Each hip of a walking robot has three drives in a row: yaw, roll, pitch. This part hangs the roll drive from the yaw drive. Datum: the hip centre, where roll and pitch axes cross.

- Yaw drive above: output face looking down, 85 mm up, axis 22 mm behind. Pilot 30 mm, eight M4 on 50 mm, one 5 mm dowel at the front.
- Roll drive behind: axis fore and aft through the datum, 104 mm diameter, case face 81 mm behind. Pilot 85 mm, eight M4 on 95 mm, one 4 mm dowel at the top. Its output turns a bracket ahead of 70 mm.
- Pitch drive: a cylinder across the datum, from 26 mm inward to 76 mm outward. Its diameter is 104 mm up to 28 mm outward, and 95 mm from 33 mm outward. It rolls 32° in and 36° out. The thigh swings 40° back.
- Peak moments: 195 N m in roll and in pitch, 110 N m in yaw.
- A bundle of 48 V leads comes down the yaw axis and goes on over the roll drive.
- 100 a year, one design for both hips.

The part is an angle: an arm under the yaw output and a ring round the roll drive. The peak moments decide the arm, so I mill it in one piece from 7075-T6.

Ahead of the yaw axis the arm is only 6 mm thick, because the pitch drive swings up under it. Behind, its underside slopes down to a depth of 24.5 mm. A 24 mm channel for the leads splits it into two ribs, each 19 mm wide. Where they are deepest they see 195 N m / (2 × 19 × 24.5² / 6 mm³) = 51 MPa. At the yaw screws 10 mm behind the yaw axis they are only 13.7 mm deep, and the 7.5 mm counterbores leave 11.5 mm of each. There they see up to 195 N m / (2 × 11.5 × 13.7² / 6 mm³) = 271 MPa, less what the drive's flange above them takes. In a block as thick as this one needs, 7075-T6 yields at about 300 MPa, so the arm holds, but with little to spare. The yaw screws are sunk deep into the arm from below, so short M4 screws clamp only 4.5 mm. Ahead of the yaw axis the arm is too thin for that, and four heads stand out of it, the middle two by 2.5 mm. With the leg 36° out, the pitch drive would pass such a head 23 mm to the side by only 0.2 mm, which tolerances can use up. So the counterbores of the two front screws at the sides go 1 mm deeper. These screws clamp 3.5 mm, their heads stand 1.5 mm out, and the drive passes them by 1 mm. The arm's own lower edge beside them would leave only 0.65 mm, so it has a 1 mm chamfer round the front, which opens that gap to 1.2 mm.

The ring is 10 mm thick, with a pilot bore and sunk screws from the front. Its upper part goes on for another 10 mm as a saddle over the drive, which stiffens the corner. A 12 mm hole above the drive lets the leads through. The ring's lower edge is cut flat 50 mm below the axis, where the thigh swings back.

Left and right are the same piece.

The part in FreeCAD (millimetres):

```python
"""Hip yoke. From the yaw module's output to the case of the roll module behind the hip."""

import math
import FreeCAD as App
import Part
from FreeCAD import Vector

HIP_DROP = 85
YAW_BACK = 22
SLIP = 0.02
LEAD = 0.3
M4_CLEAR, M4_SINK = 4.5, 7.5
X, Y, Z = Vector(1, 0, 0), Vector(0, 1, 0), Vector(0, 0, 1)


def polar(radius, degrees):
    return radius * math.cos(math.radians(degrees)), radius * math.sin(math.radians(degrees))


BOLTS = 8
# yaw module D: pilot, bolt circle and dowel of its output
D_PILOT, D_CIRCLE, D_DOWEL = 30, 50, 5
# roll module E: over the gear, the link that carries the case; pilot, bolt circle and dowel of its case
E_D, E_RING_T = 104, 10
E_PILOT, E_CIRCLE, E_DOWEL = 85, 95, 4
E_SUNK = 4


def wrap(radius, half, far):
    """The outline that a band takes round a circle at the origin and the corners (-half, far) and (half, far)."""
    angle = math.degrees(math.atan2(far, half) - math.acos(radius / math.hypot(half, far)))
    u, v = polar(radius, angle)
    right, left = Vector(u, v, 0), Vector(-u, v, 0)
    corner_r, corner_l = Vector(half, far, 0), Vector(-half, far, 0)
    return Part.Face(Part.Wire([
        Part.Arc(left, Vector(0, -radius, 0), right).toShape(),
        Part.LineSegment(right, corner_r).toShape(),
        Part.LineSegment(corner_r, corner_l).toShape(),
        Part.LineSegment(corner_l, left).toShape(),
    ]))


def pilot_bore(mouth, way, d, depth):
    """An H7 bore with its lead-in, from its mouth down."""
    return [Part.makeCylinder(d / 2, depth, mouth - way * depth, way),
            Part.makeCone(d / 2, d / 2 + LEAD, LEAD, mouth - way * LEAD, way)]


HIP_YOKE_T = 9
HIP_RIB_Z = 60.5
HIP_SADDLE = 10
HIP_WAY_D = 12
HIP_WAY_Z = 68
HIP_YAW_STEP = 1  # the two front screws at the sides are sunk this much deeper, clear of the pitch module
HIP_YAW_GRIP = 4.5

front = 70 + 1
back, under = front + E_RING_T, HIP_DROP - HIP_YOKE_T

yoke = wrap(54, 31, HIP_DROP).extrude(Z * (E_RING_T + HIP_SADDLE))
yoke.rotate(Vector(0, 0, 0), X, 90)
yoke.translate(Y * (back + HIP_SADDLE))
yoke = yoke.cut(Part.makeBox(120, HIP_SADDLE + 10, 86, Vector(-60, back, -60)))  # what stays is a saddle over the module

plate = wrap(31, 31, back - YAW_BACK).extrude(Z * (HIP_DROP - HIP_RIB_Z))
plate.translate(Vector(0, YAW_BACK, HIP_RIB_Z))
yoke = yoke.fuse(plate).removeSplitter()

# the pitch module swings up under it
swing = Part.Face(Part.makePolygon([Vector(-40, y, z) for y, z in (
    (-20, 0), (52, 0), (52, HIP_RIB_Z), (17, under + 3), (-20, under + 3), (-20, 0))])).extrude(X * 80)
swing = swing.makeFillet(10.5, [e for e in swing.Edges
                                if e.CenterOfMass.distanceToPoint(Vector(0, 17, under + 3)) < 0.01])
yoke = yoke.cut(swing)

# and past this 1 mm chamfer round the front
chamfer = Part.makeBox(80, 37, 3, Vector(-40, -20, under + 2))
chamfer = chamfer.cut(Part.makeCone(29, 32, 3, Vector(0, YAW_BACK, under + 2)))
yoke = yoke.cut(chamfer)

# cable channel between the two ribs
channel = Part.makeBox(24, front - YAW_BACK, under, Vector(-12, YAW_BACK, 0))
channel = channel.makeFillet(7.2, [e for e in channel.Edges if e.BoundBox.YLength > 1])
yoke = yoke.cut(channel)

# room for the roll module, the bore for its pilot, its dowel and its sunk screws
yoke = yoke.cut(Part.makeCylinder((E_D + 0.6) / 2, HIP_SADDLE + 10, Vector(0, back, 0), Y))
for tool in pilot_bore(Vector(0, back, 0), Y, E_PILOT, E_RING_T + 1):
    yoke = yoke.cut(tool)
yoke = yoke.cut(Part.makeCylinder((E_DOWEL + SLIP) / 2, E_RING_T, Vector(0, front, E_CIRCLE / 2), Y))
for k in range(BOLTS):
    x, z = polar(E_CIRCLE / 2, 360 * (k + 0.5) / BOLTS)
    yoke = yoke.cut(Part.makeCylinder(M4_CLEAR / 2, E_RING_T, Vector(x, front, z), Y))
    yoke = yoke.cut(Part.makeCylinder(M4_SINK / 2, E_SUNK, Vector(x, front, z), Y))

# the yaw module's output: pilot, dowel and screws
thick = HIP_DROP - HIP_RIB_Z
for tool in pilot_bore(Vector(0, YAW_BACK, HIP_DROP), Z, D_PILOT, thick):
    yoke = yoke.cut(tool)
yoke = yoke.cut(Part.makeCylinder((D_DOWEL + SLIP) / 2, thick, Vector(0, YAW_BACK - D_CIRCLE / 2, HIP_RIB_Z)))
for k in range(BOLTS):
    x, y = polar(D_CIRCLE / 2, 360 * (k + 0.5) / BOLTS)
    sunk = thick - HIP_YAW_GRIP
    if abs(x) > 20 and y < 0:
        sunk += HIP_YAW_STEP
    at = Vector(x, YAW_BACK + y, HIP_RIB_Z)
    yoke = yoke.cut(Part.makeCylinder(M4_CLEAR / 2, thick, at))
    yoke = yoke.cut(Part.makeCylinder(M4_SINK / 2, sunk, at))

yoke = yoke.cut(Part.makeCylinder(HIP_WAY_D / 2, E_RING_T + HIP_SADDLE + 10, Vector(0, front, HIP_WAY_Z), Y))  # cable way
yoke = yoke.cut(Part.makeBox(60, E_RING_T, 10, Vector(-30, front, -60)))  # the thigh swings back under it

result = yoke.removeSplitter()
Part.show(result)
```
